On the front of a robot's elbow, a flat steel plate of 174 x 114 mm carries an electrical socket and an air relief valve. It closes a 138 x 78 mm window in a machined aluminium face, which is 176 x 116 mm. Taking the window's centre as datum, six M6 screws stand at the corners of a 156 x 96 mm rectangle and at the middle of its long sides. What seals this joint? Cleaner with cutting oil is sprayed at it, the inside is kept at about 0.1 bar of air, and the joint must meet IP67 and be opened for repairs. We need 300 a year.

Both faces are flat and the screws are no more than 96 mm apart, so a flat gasket does the job without a machined groove. Fluoroelastomer stands the cutting oil and the mild cleaner.

I cut it with a steel-rule die from 2 mm sheet, to be pressed to 1.6 mm. It must not be cut by laser, as burnt fluoroelastomer gives off toxic hydrogen fluoride. The frame is 17 mm wide with the screw line in its middle. That puts rubber on both sides of every 6.6 mm hole, so water that creeps along a screw still has to pass the inner half.

The outside is 173 x 113 mm, half a millimetre inside the plate's edge, where a jet can't easily catch it. The opening is 139 x 79 mm, half a millimetre back from the window.

The model, in CadQuery:

```python
"""Socket gasket."""

import cadquery as cq

GASKET = 2
LID_SCREW = 6
CLEAR = {4: 4.5, 5: 5.5, 6: 6.6, 8: 9, 10: 11, 12: 13.5}

# the line that the lid's screws stand on, and the land to each side
width, height = 156, 96
land = 9
grow = land - 0.5

result = (
    cq.Workplane("XY")
    .rect(width + 2 * grow, height + 2 * grow)
    .extrude(GASKET)
    .edges("|Z")
    .fillet(grow)
    .faces(">Z")
    .workplane(origin=(0, 0, GASKET))
    .rect(width - 2 * grow, height - 2 * grow)
    .cutThruAll()
    .faces(">Z")
    .workplane(origin=(0, 0, GASKET))
    .rarray(width / 2, height, 3, 2)
    .hole(CLEAR[LID_SCREW])
)
```
